A vertical mast is driven up and down by a pinion on a carriage. This part is the toothed track on the mast's side. Several butt end to end.

- Pinion: 28 straight teeth, module 6, pressure angle 20°, 85 wide, its axis 84 from the track's pitch line.
- Mounting face: flat and square to the pinion's axis. The middle of the pinion's width lies 40 above it. The face is 60 wide and ends 14 behind the pitch line, so the pinion, which reaches 2.5 below it, runs clear. Access for fitting is along the pinion's axis.
- Stroke: 3,060, with the pinion fully on the track at both ends.
- Load along the track: 52 kN under full load, moving or at rest; 92 kN at the drive's limit.
- Teeth must run on across each joint without a step in pitch.
- Greased, in a dusty hall.
- 20 masts a year, each with three sections of track: 60 sections.

The whole load passes through one or two teeth. With a face of 80, one tooth carries 52,000 / (80 x 6 x 0.48) = 226 MPa at its root and 400 MPa at the drive's limit. Plain C45 would yield near that, so the teeth are milled and then induction-hardened.

Each section has 63 teeth and is 63 x 6π = 1,187.5 long. Three make 3,563, which covers the stroke with about 500 to spare. Both ends lie in the middle of a tooth gap, so the pitch runs on across a joint.

The bar is 80 high. Eight M16 screws sit in counterbores 30 from its back, which leaves 23.5 of steel between a counterbore and the tooth roots. Two 16 mm pins fix each section once it is aligned. If the screws' friction were lost, the pins would shear at 52,000 / (2 x 201) = 129 MPa.

The part in build123d (millimetres):

```python
"""Lift rack."""

import math
from collections import namedtuple
from functools import cache
from build123d import *

SIDES = (-1, 1)


def grid(xs, ys, at=(0, 0)):
    return [(at[0] + x, at[1] + y) for x in xs for y in ys]


def both(*sizes):
    return sorted(side * size for size in sizes for side in SIDES)


def row(pitch, count):
    return [(i - (count - 1) / 2) * pitch for i in range(count)]


CLEAR = {4: 4.5, 6: 6.6, 8: 9, 10: 11, 12: 13.5, 16: 17.5, 20: 22, 36: 39}  # ISO 273, medium
COUNTERBORE = {10: (18, 11), 12: (20, 13), 16: (26, 17)}  # DIN 974
Gearing = namedtuple("Gearing", "module teeth rack_teeth face height screw screw_l screws hole_in pin pin_l pinion_w shaft key_w key_h key_l key_deep washer washer_t end_screw end_screw_l")
HOIST = Gearing(6, 28, 63, 80, 80, 16, 90, 8, 30, 16, 100, 85, 85, 22, 14, 80, 9, 110, 10, 20, 45)  # keys DIN 6885 B
PRESSURE_ANGLE = 20
ROOT_R = 0.2


def rack_length(gear):
    return gear.rack_teeth * gear.module * math.pi


def rack_hole_line(gear):
    """From the pitch line back to the screws."""
    return gear.height - gear.module - gear.hole_in


def rack_screws(gear, sections=1):
    return row(rack_length(gear) / gear.screws, gear.screws * sections)


def rack_pins(gear, sections=1):
    length = rack_length(gear)
    return [middle + x for middle in row(length, sections) for x in both(length / 2 - length / gear.screws)]


def drill(points, d, z, depth=None):
    """Holes down from height z, in the piece being built."""
    with Locations(*[(x, y, z) for x, y in points]):
        Hole(d / 2, depth)


def counterbore(points, screw, z):
    with Locations(*[(x, y, z) for x, y in points]):
        CounterBoreHole(CLEAR[screw] / 2, COUNTERBORE[screw][0] / 2, COUNTERBORE[screw][1])


def rack(gear):
    """Along x, teeth toward +y, pitch line on y = 0; both ends lie in the middle of a gap."""
    m, slope, length = gear.module, math.tan(math.radians(PRESSURE_ANGLE)), rack_length(gear)
    mouth, floor = m * (math.pi / 4 + slope), m * (math.pi / 4 - 1.25 * slope)
    with BuildSketch() as gap:
        Polygon((-floor, -1.25 * m), (floor, -1.25 * m), (mouth, m), (-mouth, m), align=None)
        fillet(gap.vertices().group_by(Axis.Y)[0], ROOT_R * m)
    with BuildPart() as bar:
        with BuildSketch():
            with Locations((0, m)):
                Rectangle(length, gear.height, align=(Align.CENTER, Align.MAX))
            with GridLocations(m * math.pi, 0, gear.rack_teeth + 1, 1):
                add(gap.sketch, mode=Mode.SUBTRACT)
        extrude(amount=gear.face)
        counterbore(grid(rack_screws(gear), [-rack_hole_line(gear)]), gear.screw, gear.face)
        drill(grid(rack_pins(gear), [-rack_hole_line(gear)]), gear.pin, gear.face)
    return bar.part


@cache
def make_lift_rack():
    return rack(HOIST)


result = make_lift_rack()
```
